- Presses the end of a toothed belt into its grooved bed, so that the belt cannot climb out.
- The belt is 15 mm wide and its back is 1.2 mm thick above the bed. Nine teeth lie in the grooves.
- The bed is 31 mm wide and 29 mm long, up to a raised block behind it. Datum is the edge where the belt enters.
- The bed has four M3 threads, at 7.5 and 21.5 mm from that edge and 11 mm either side of the middle.
- A shock absorber stands 6.8 mm over the bed at one of the two places, and a buffer 7.3 mm over it at the other. Nothing may touch them, screws included.
- Belt pull: up to about 360 N.
- The belt must also be kept straight.
- 80 a year, opened again whenever a belt is changed.

The teeth carry the pull, 360 / 9 = 40 N each. The plate only has to hold them down and guide the belt.

It is milled from 6061, 28 × 31 mm, which leaves 0.5 mm at each end of the bed. Underneath runs a channel 15.2 mm wide and 0.8 mm deep. Its walls keep the 15 mm belt in line. They are shallower than the belt's 1.2 mm back, so 0.4 mm stays open between plate and bed. The screws therefore always press on the belt and never just on metal.

Over the belt the plate is 4 mm thick, and its top lies 5.2 mm above the bed. The four M3 screws are countersunk, so their heads add nothing to that height. They stand beside the channel, and the belt needs no holes.

Outline and channel are cut from below, then the plate is turned over, faced and countersunk.

The model, in FreeCAD:

```python
"""Clamp plate."""

import FreeCAD as App
import Part
from FreeCAD import Vector

BELT_W = 15
CLAMP_GRIP = 29
CLAMP_W = 31
CLAMP_PLATE_T = 4
CLAMP_CHANNEL, CLAMP_LIP = BELT_W + 0.2, 0.8
Z = Vector(0, 0, 1)
CLEARANCE = {3: 3.4, 4: 4.5, 5: 5.5, 6: 6.6, 10: 11}
COUNTERSINK = {3: 6.7, 4: 9, 5: 11.2}  # ISO 10642


def corners(a, b, centre=(0, 0)):
    return [(centre[0] + i * a / 2, centre[1] + j * b / 2) for i in (-1, 1) for j in (-1, 1)]


CLAMP_SCREWS = corners(14, 22, (CLAMP_GRIP / 2, 0))


def block(x, y, z):
    """A box between the limits x, y and z; a single number is a width about zero."""
    spans = [sorted(v) if isinstance(v, tuple) else (-v / 2, v / 2) for v in (x, y, z)]
    return Part.makeBox(*(b - a for a, b in spans), Vector(*(a for a, b in spans)))


def drill(at, size, depth):
    d, countersink = CLEARANCE[size], COUNTERSINK[size]
    hole = Part.makeCylinder(d / 2, depth, at, -Z)
    sink = Part.makeCone(countersink / 2, d / 2, (countersink - d) / 2, at, -Z)
    return [hole, sink]


plate = block((0.5, CLAMP_GRIP - 0.5), CLAMP_W, (-CLAMP_LIP, CLAMP_PLATE_T))
plate = plate.cut(block((0, CLAMP_GRIP), CLAMP_CHANNEL, (-CLAMP_LIP, 0)))  # keeps the belt in line
for x, y in CLAMP_SCREWS:
    for cutter in drill(Vector(x, y, CLAMP_PLATE_T), 3, CLAMP_PLATE_T + CLAMP_LIP):
        plate = plate.cut(cutter)

result = plate.removeSplitter()
Part.show(result)
```
